- The eye at the end of a hydraulic cylinder's rod; it turns on a pin in a grapple's jaw.
- Datum: the middle of the sleeve, on the pin's axis.
- The pin is 39.75 mm thick and held by the jaw's cheeks, 110 mm out on each side. Guide-bar eyes on the same pin begin 83.5 mm out.
- The 40 mm rod meets the sleeve square to the pin, at the middle, and is welded on.
- Loads: 100 kN push and 75 kN pull, at 200 bar.
- The sleeve rocks on the pin at every grip, in mud and rain. Its bearings must be greased from outside and renewed without welding.
- 300 a year.

The rod pushes at the middle, but the pin is held far out at the cheeks. The sleeve therefore fills the space between the bar eyes, 166 mm, and carries a bronze bush in each end. This brings the force out toward the cheeks and shortens the pin's lever.

The sleeve itself becomes the beam. With 50 kN on each bush, 62 mm from the middle, it carries 3.1 kN·m. At 65 mm outside and 42 mm inside, less the flat for the rod, that gives about 153 MPa, which S355 bears well. S355 also welds to the rod.

The flat lies 28 mm from the axis. It is 42 mm long and 33 mm wide, a level seat for most of the rod's end. Both 46 mm bush seats are bored after welding. Their shoulders stop a 40 mm bush 1 mm under the face, so steel takes the end thrust. One M6 grease hole feeds the hollow between the bushes, and so both of them.

The model, in CadQuery:

```python
"""Rod sleeve."""

import cadquery as cq

INNER_IN = 110
BUSH_D = 46
LONG_BUSH = 40
SHORT_BUSH = 26
BUSH_SINK = 1
EYE_D = 65
END_PLAY = 0.5
LEAD_IN = 2
BAR_Y = INNER_IN - END_PLAY - SHORT_BUSH / 2
BAR_IN = BAR_Y - SHORT_BUSH / 2 - END_PLAY
TUBE_BORE = 42
ROD_D = 40
ROD_SLEEVE_LENGTH, ROD_FLAT = 2 * BAR_IN, 28


def turn(*corners):
    """Revolves corners (diameter, z) about the z axis."""
    points = [(diameter / 2, z) for diameter, z in corners]
    return cq.Workplane("XZ").polyline(points).close().revolve(360, (0, 0), (0, 1))


def seated_end(d, end, bush_length):
    """Corners of a tube's end: a lead-in outside, and inside a seat that stops its bush just under the face."""
    shoulder = end - BUSH_SINK - bush_length
    return [(d, end - LEAD_IN), (d - 2 * LEAD_IN, end), (BUSH_D + 2, end), (BUSH_D, end - 1), (BUSH_D, shoulder), (TUBE_BORE, shoulder)]


d = EYE_D
length = ROD_SLEEVE_LENGTH
bush_length = LONG_BUSH
flat = ROD_FLAT
flat_width = ROD_D + 2

piece = turn((TUBE_BORE, 0), (d, 0), *seated_end(d, length / 2, bush_length))
piece = piece.mirror("XY", union=True)
piece = piece.cut(cq.Workplane("YZ").circle(6 / 2).extrude(d))
piece = piece.cut(
    cq.Workplane("XY")
    .box(2 * d, d - flat, flat_width, centered=(True, False, True))
    .translate((0, flat, 0))
)

result = piece
```
